- What it does: covers a mower's spinning blades from above and at the sides, and moves up and down with them.
- Datum: the blades' axis, and the four feet to which the part is screwed (0, up positive).
- Feet: on a 54 mm circle, 90° apart and in line with the direction of travel, for 3.9 mm screws from below.
- Motor screw heads and a hub fill a circle 37 mm across in the middle, down through the part's plane.
- Blades sweep 180 mm across, lower face at -23. Their disc is 148 mm across, with its rim's top at -14.
- The mower's floor is at +5.2 at the highest setting; the ground is at -43 at the lowest.
- Standing grass must reach the blades from front and rear. Feet and hands must be kept off at the sides.
- Load: 132 N backward on the front rim, when it catches.
- Stones, wet clippings, frost. 100,000 a year.

PP gives under a knock and sheds wet grass, so I mould the guard in it as a shallow dish, 2.8 mm thick. It must be an impact copolymer, since plain PP turns brittle in frost and a stone could crack it.

It is about 200 mm across, which leaves some 8 mm between the blade tips and the inside of the wall. The middle is flat out to 96 mm across. From there it slopes down 6 mm, which stays well clear of the disc. Twelve ribs, 1.8 mm thick, stand on the slope and stiffen it without rising above the flat.

The rim has two heights. In front and behind it ends at -12, well above the blades, so that grass enters upright. At the sides two skirts reach -28, about 5 mm below the blades, and still clear the ground by 15 mm at the lowest setting.

A 40 mm hole clears hub and motor screws. Four screws share the 132 N, 33 N each. The rim catches some 10 mm below the feet, which also tips the guard and pulls on the front screw with up to 132 × 10 / 54 = 24 N. Both are little for a 3.9 mm screw.

The model, in CadQuery:

```python
"""Guard, about the blades' axis; the nose points to -y.

z = 0 is the ground at the highest setting, so the feet, the brief's 0, lie at z = 82.8.
"""

import math
import cadquery as cq

CORE_DRAFT = 0.55
BIG = dict(d=3.9, length=13, pilot=3.0, clear=4.4, boss=8.5)  # thread-forming housing screw
CUP_Z = 84
CUP_FOOT_H = 1.2
GUARD_R, GUARD_SCREW_R, GUARD_LOW = 100, 27, 55


def lean(depth, angle=CORE_DRAFT):
    """What a drafted face loses over its depth."""
    return abs(depth) * math.tan(math.radians(angle))


def spun(points):
    """A half section (r, z), revolved about z."""
    return cq.Workplane("XZ").polyline(points).close().revolve(360, (0, 0), (0, 1))


GUARD_TOP = CUP_Z - CUP_FOOT_H
GUARD_KNEE, GUARD_DROP, GUARD_T = 48, 6, 2.8


def guard_body(inset):
    edge = GUARD_TOP - GUARD_DROP - inset
    return spun([
        (0, GUARD_TOP - inset),
        (GUARD_KNEE, GUARD_TOP - inset),
        (GUARD_R - 3 - inset / 2, edge),
        (GUARD_R - inset, edge - 3 + inset / 2),
        (GUARD_R + 1 - inset, GUARD_LOW - 2),
        (0, GUARD_LOW - 2),
    ])


def guard_mouth():
    """All that lies below the guard's rim: it is open to the grass in front and behind, and has a skirt at each side."""
    low, high = GUARD_LOW, GUARD_TOP - GUARD_DROP - 6
    return (
        cq.Workplane("YZ")
        .workplane(offset=-120)
        .polyline([(-120, 30), (120, 30), (120, high), (72, high), (56, low), (-56, low), (-72, high), (-120, high)])
        .close()
        .extrude(240)
    )


def guard_ribs():
    """Twelve radial ribs on the guard's slope, wider toward their feet."""
    length, width, corner = GUARD_R - GUARD_KNEE - 8, 1.8, 0.4
    depth = GUARD_DROP + 1
    grow = lean(depth)
    top = cq.Sketch().rect(length, width).vertices().fillet(corner)
    foot = cq.Sketch().rect(length + 2 * grow, width + 2 * grow).vertices().fillet(corner + grow)
    rib = (
        cq.Workplane("XY", origin=((GUARD_R + GUARD_KNEE) / 2 - 4, 0, GUARD_TOP))
        .placeSketch(top, foot.moved(cq.Location((0, 0, -depth))))
        .loft(ruled=True)
    )
    limit = spun([(0, GUARD_TOP), (GUARD_KNEE + 10, GUARD_TOP), (GUARD_R, GUARD_TOP - 3), (GUARD_R, 0), (0, 0)])
    ribs = cq.Workplane("XY")
    for k in range(12):
        ribs = ribs.add(rib.rotate((0, 0, 0), (0, 0, 1), 15 + 30 * k).intersect(limit))
    return ribs


holes = (
    cq.Workplane("XY", origin=(0, 0, GUARD_LOW))
    .circle(40 / 2)
    .polarArray(GUARD_SCREW_R, 0, 360, 4)
    .circle(BIG["clear"] / 2)
    .extrude(CUP_Z - GUARD_LOW)
)

guard = (
    guard_body(0)
    .union(guard_ribs())
    .cut(guard_body(GUARD_T))
    .cut(guard_mouth())
    .cut(holes)
)

result = guard
```
